Each robot arm comes with a pointer for teaching points. Design the piece that joins the pointer to the robot's tool face. Take that face as z = 0.

The face follows ISO 9409-1-40-4-M6: a 25 mm recess 6 mm deep, four M6 threads 8 mm deep on a 40 mm circle, and a 6 mm pin hole on the same circle, midway between two threads. The pointer's foot is a flat disc 60 mm across with a central M12 stud; its thread ends 18 mm behind the disc. The pointer must come back to the same place each time it is refitted. It only touches points lightly, indoors. One goes with each arm, 500 a year.

Refitting to the same place needs a centring spigot and a pin. The spigot is 24.97 mm across and 5 mm long, so it enters the 25 mm recess without touching its floor. A 6 mm dowel pressed into the holder's 5.97 mm hole fixes the angle. It is of tolerance h8, so that it slides into the tool face; the common m6 could stick there.

The pointer's 60 mm foot covers the 40 mm screw circle, so the screw heads must lie below the surface. Counterbores 10 mm deep hold the 6 mm heads and leave 18 mm of metal under them. M6 × 25 screws then enter the tool face by 7 mm of its 8.

The foot also hides these screws, so the pointer is unscrewed at each refitting, and the play of an ordinary M12 thread alone could leave it 0.2 mm off centre. The outer face therefore has a round recess 2 mm deep, which centres the foot by its rim. Its floor, where the counterbores start, lies 28 mm from the tool face. The recess is bored to 60.03 mm, give or take 0.01 mm, and the pointer's designer is asked to turn the foot's rim to 60 h7, which is 59.97 to 60 mm. The gap is then 0.02 to 0.07 mm, so the foot sits at most 0.035 mm off centre. On both pieces the thread is cut in the same clamping, so that it doesn't force the foot aside. The foot's rim is straight for only its first 1 mm, so the groove that clears its sharp edge is cut down into the recess's floor, not out into its wall.

The body is a disc of 80 by 30 mm with an M12 thread right through, longer than the stud needs. All its main faces are round and share one axis, so it is turned from 6061-T6 bar, then drilled and reamed. Aluminium keeps it to about 0.37 kg at the end of the arm.

The model, in CadQuery:

```python
"""Stylus holder."""

import cadquery as cq

FIT = 0.03
DOWEL_TIGHT = 5.97
HOLDER_T = 28
STYLUS_FOOT, FOOT_RECESS = 60, 2  # the recess centres the foot by its rim; its floor is at HOLDER_T, with a groove for the foot's sharp edge

TOP = HOLDER_T + FOOT_RECESS
SPIGOT_R = (25 - FIT) / 2
RECESS_R = (STYLUS_FOOT + FIT) / 2

holder = (
    cq.Workplane("XZ")
    .polyline([
        (6, -5),
        (SPIGOT_R - 0.5, -5),
        (SPIGOT_R, -4.5),
        (SPIGOT_R, 0),
        (39, 0),
        (40, 1),
        (40, TOP - 1),
        (39, TOP),
        (RECESS_R + 0.5, TOP),
        (RECESS_R, TOP - 0.5),
        (RECESS_R, HOLDER_T - 1),
        (28.5, HOLDER_T - 1),
        (28.5, HOLDER_T),
        (6, HOLDER_T),
    ])
    .close()
    .revolve(360, (0, 0, 0), (0, 1, 0))
)

# Bolts and dowel, from the floor of the recess
holder = (
    holder.copyWorkplane(cq.Workplane("XY", origin=(0, 0, HOLDER_T)))
    .polarArray(20, 45, 360, 4)
    .cboreHole(6.6, 11, HOLDER_T - 18)
    .pushPoints([(20, 0)])
    .hole(DOWEL_TIGHT)
)

result = holder
```
